This part holds the four arms of a small quadcopter up against its lower deck. Take the middle of the arm joints as datum, with x toward the tail. An M2 screw with a 3.8 mm head comes up through each joint at (±10, ±10) into a thread in the deck. The arms leave at 55° to x and are about 8 mm wide at the screws. Their inner ends run back to about 2 mm from the datum.

A knock on one motor pushes a screw sideways against this part with 112 N. Hard landings also bend the arms up and down, with the motors 43.5 mm out from the screws. Pilots ease the screws at the field to swap an arm. Keep it under 2 g; our router can't cut carbon or glass fibre. Yearly need: 500.

A flat plate is enough, since the screws do the pulling. I route it from 1.5 mm phenolic laminate. The sideways push gives 112 / (2 × 1.5) = 37 MPa at a screw hole, which the sheet bears.

The outline is an X, 33 × 31 mm, with a lobe under each arm. Each lobe reaches about 6.5 mm beyond its screw, so an arm bent downward bears on the plate and doesn't rock on the screw head. Between the lobes the sides draw in, because there is no arm to hold there. The middle stays closed under the arms' inner ends, apart from a 4 mm lightening hole. The plate weighs about 1.6 g.

The screw holes are 2.1 mm, which keeps the plate centred by its screws. It is the same either way up.

The model, in CadQuery:

```python
"""Clamp plate."""

import math

import cadquery as cq

PLATE_T = 1.5
SCREW_HOLE_D = 2.1
STACK_SQUARE = 20  # longer arm screws also carry a 20 x 20 controller stack
QUARTERS = [(-1, -1), (-1, 1), (1, 1), (1, -1)]  # front left, front right, rear right, rear left
ARM_SCREWS = [(sx * STACK_SQUARE / 2, sy * STACK_SQUARE / 2) for sx, sy in QUARTERS]
CLAMP_HOLE_D = 4  # lightening hole
CLAMP_QUARTER = [(13.3, 0, 20), (14.6, 6, 12), (17.4, 12.4, 3.5), (12.3, 16.5, 4), (8, 14, 8), (0, 6.8, 8)]


def outline(corners):
    """A closed wire of straight lines with a radius at each corner."""
    points = [cq.Vector(x, y, 0) for x, y, _ in corners]
    sketch = cq.Workplane("XY")
    for i, (_, _, r) in enumerate(corners):
        corner = points[i]
        to_last = (points[i - 1] - corner).normalized()
        to_next = (points[(i + 1) % len(points)] - corner).normalized()
        half_angle = to_last.getAngle(to_next) / 2
        start = corner + to_last * (r / math.tan(half_angle))
        middle = corner + (to_last + to_next).normalized() * (r / math.sin(half_angle) - r)
        end = corner + to_next * (r / math.tan(half_angle))
        sketch = sketch.lineTo(start.x, start.y) if i else sketch.moveTo(start.x, start.y)
        sketch = sketch.threePointArc((middle.x, middle.y), (end.x, end.y))
    return sketch.close()


def flipped(corners):
    """The same corners on the other side of the middle line."""
    return [(x, -y, r) for x, y, r in reversed(corners)]


def whole(half):
    """A symmetric outline from its half; a point on the middle line with no radius is no corner."""
    corners = [c for c in half if c[1] or c[2]]
    return corners + flipped([c for c in corners if c[1]])


def fourfold(quarter):
    """An outline that is symmetric about both axes, from its quarter between +x and +y."""
    return whole(quarter + [(-x, y, r) for x, y, r in reversed(quarter) if x])


plate = outline(fourfold(CLAMP_QUARTER)).extrude(PLATE_T)
holes = (
    cq.Workplane("XY")
    .circle(CLAMP_HOLE_D / 2)
    .pushPoints(ARM_SCREWS)
    .circle(SCREW_HOLE_D / 2)
    .extrude(PLATE_T)
)

result = plate.cut(holes)
```
